- Sits between a reducer's output and a steel faceplate. It centres the faceplate and keeps welding current, up to 36 V, out of the reducer's bearings.
- Datum: reducer axis, at its output face.
- Output: 146 across, with a pilot 93.96 across and 4 high, and eight M8 threads on a 110 circle.
- Faceplate: a recess 160 across and 4 deep. Its screws are already insulated at their heads.
- The two metal faces must stay at least 1.5 apart.
- Tilting moment 0.59 kN m; torque 265 N m steady, 660 peak.
- Turns slowly near welding heat and dust. 40 a year.

The ring must insulate and still locate steel to steel, so it needs a stiff material that machines to a fit. Phenolic laminate does both. It is turned from tube in two chuckings and drilled in a jig.

Thickness is 6 mm: 4 mm sit in the faceplate's recess and 2 mm keep the metal faces apart. The reducer's pilot enters 4 mm and so also stops 2 mm short of the faceplate.

The bore is 94 mm, with 0.02 mm a side on the pilot; the outside has 0.07 mm a side in the recess. The tilting moment presses the laminate with about 590,000 / 253,000 = 2.3 MPa. Eight 9 mm holes pass the screws. The rim stands 7 mm beyond the output's edge, which lengthens the path for dust to bridge.

The part in CadQuery (millimetres):

```python
"""Insulating ring. Centres the faceplate on the reducer without metal between them"""

import cadquery as cq

CLEAR = {3: 3.4, 4: 4.5, 5: 5.5, 6: 6.6, 8: 9, 10: 11, 12: 13.5, 16: 18}  # ISO 273, medium, but for M16, which has 17.5 there
LEAD_IN = 0.5
LARGE_FIT = 0.07
FACE_PILOT = 94
INSULATOR_D = 160
INSULATOR_T = 6
CYCLOID_27_OUT_PCD = 110

r, hole = INSULATOR_D / 2 - LARGE_FIT, FACE_PILOT / 2

result = (
    cq.Workplane("XZ")
    .polyline([(hole + LEAD_IN, 0), (r, 0), (r, INSULATOR_T), (hole, INSULATOR_T), (hole, LEAD_IN)])
    .close()
    .revolve(360, (0, 0), (0, 1))
    # a bolt circle; its holes straddle the axes
    .faces(">Z")
    .workplane(origin=(0, 0, 0))
    .polarArray(CYCLOID_27_OUT_PCD / 2, 360 / 8 / 2, 360, 8)
    .hole(CLEAR[8])
)
```
